To teach the robot its tool frame, the gripper needs a fixed reference pin outside the work. Design what carries it.

Take z = 0 at the undersides of the two main beams and y = 0 midway between them. The beams are 40 mm wide at y = ±276, with slots for M6 nuts below. The pin is an 8 mm dowel, 30 mm long, standing upright at x = 0, y = -554.

The carried panel comes up to z = -12. Its rim starts at y = -500, is up to 70 mm thick and reaches z = 78, and your part must pass over it. Beyond the beams, neighbours that move leave x = -100 to +45 free.

Apart from light touches during teaching, the only load is the part's own weight, at up to 5 m/s². The pin must not droop noticeably. Ten a year.

The part starts below the beams and ends above the rim, so it is a flat bar with a crank. It runs under both beams, which gives it two fixings 552 mm apart.

Room below is 12 mm. An 8 mm bar with countersunk M6 screws leaves 4 mm over the panel. From y = -345 it climbs 90 mm at 45 degrees. Its outer end then lies between z = 82 and 90, 4 mm above the highest rim, and is level well before the rim begins.

The section is 25 x 8 mm. Over the 294 mm beyond the last screw, it droops about 0.1 mm under its own weight and the pin's. Teaching tilts the gripper, but up to 45 degrees this changes the droop by less than 0.1 mm.

6061-T6 cracks in tight bends, so the inside radius is 41 mm, about five thicknesses. The screw holes and the pin's hole are made in a jig after bending, because bending would shift them. The pin's hole is reamed to 7.97 mm for a press fit. The bar is painted black, with the fits masked.

The part in FreeCAD (millimetres):

```python
"""Centre bar. Carries the pin by which the robot's tool frame is taught."""

import math
import FreeCAD as App
import Part
from FreeCAD import Vector

PROFILE_W = 40
FACE = PROFILE_W / 2  # from the middle to a broad face
BEAM_Y = 276
BEAM_OUT = BEAM_Y + FACE
CLEAR = {4: 4.5, 5: 5.5, 6: 6.6, 8: 9, 10: 11}  # clearance holes
COUNTERSINK, DOWEL_TIGHT = 2.24, 0.03  # head of ISO 10642 in diameters; a pressed dowel's hole is reamed this much under
SLOT_PIN_D = 8
CENTRE_BAR_W, CENTRE_BAR_T, CENTRE_BAR_TIP, TEACH_PIN_Y = 25, 8, -570, -554
CRANK_Y, CRANK_RISE, CRANK_ANGLE, CRANK_R = -345, 90, 45, 45  # its tip passes over the work's rim


def bent_section(points, thickness, radius):
    """The section of a bent sheet, from the corners of its middle line."""
    normal = Vector(1, 0, 0)
    middle = radius + thickness / 2
    ways = [(b - a).normalize() for a, b in zip(points, points[1:])]
    sides, starts, ends = [], [], []
    for side in (-thickness / 2, thickness / 2):
        edges = []
        start = points[0] + normal.cross(ways[0]) * side
        end = points[-1] + normal.cross(ways[-1]) * side
        starts.append(start)
        ends.append(end)
        for corner, way_in, way_out in zip(points[1:], ways, ways[1:]):
            half = way_in.getAngle(way_out) / 2
            setback = middle * math.tan(half)
            centre = corner + (way_out - way_in).normalize() * (middle / math.cos(half))
            a = corner - way_in * setback + normal.cross(way_in) * side
            b = corner + way_out * setback + normal.cross(way_out) * side
            mid = centre + (corner - centre).normalize() * (a - centre).Length
            edges += [Part.LineSegment(start, a).toShape(), Part.Arc(a, mid, b).toShape()]
            start = b
        edges.append(Part.LineSegment(start, end).toShape())
        sides.append(edges)
    # square ends
    tip = Part.LineSegment(ends[0], ends[1]).toShape()
    root = Part.LineSegment(starts[1], starts[0]).toShape()
    return Part.Face(Part.Wire(sides[0] + [tip] + sides[1][::-1] + [root]))


low, run = -CENTRE_BAR_T / 2, CRANK_RISE / math.tan(math.radians(CRANK_ANGLE))
line = [(BEAM_OUT, low), (CRANK_Y, low), (CRANK_Y - run, low + CRANK_RISE), (CENTRE_BAR_TIP, low + CRANK_RISE)]
section = bent_section([Vector(-CENTRE_BAR_W / 2, y, z) for y, z in line], CENTRE_BAR_T, CRANK_R - CENTRE_BAR_T / 2)
bar = section.extrude(Vector(CENTRE_BAR_W, 0, 0))

head = COUNTERSINK * 6 / 2
for y in (-BEAM_Y, BEAM_Y):
    base = Vector(0, y, -CENTRE_BAR_T)
    bar = bar.cut(Part.makeCylinder(CLEAR[6] / 2, 2 * CENTRE_BAR_T, base))
    bar = bar.cut(Part.makeCone(head, 0, head, base))  # 90 degrees
bar = bar.cut(Part.makeCylinder((SLOT_PIN_D - DOWEL_TIGHT) / 2, 2 * CRANK_RISE, Vector(0, TEACH_PIN_Y, 0)))

result = bar
Part.show(result)
```
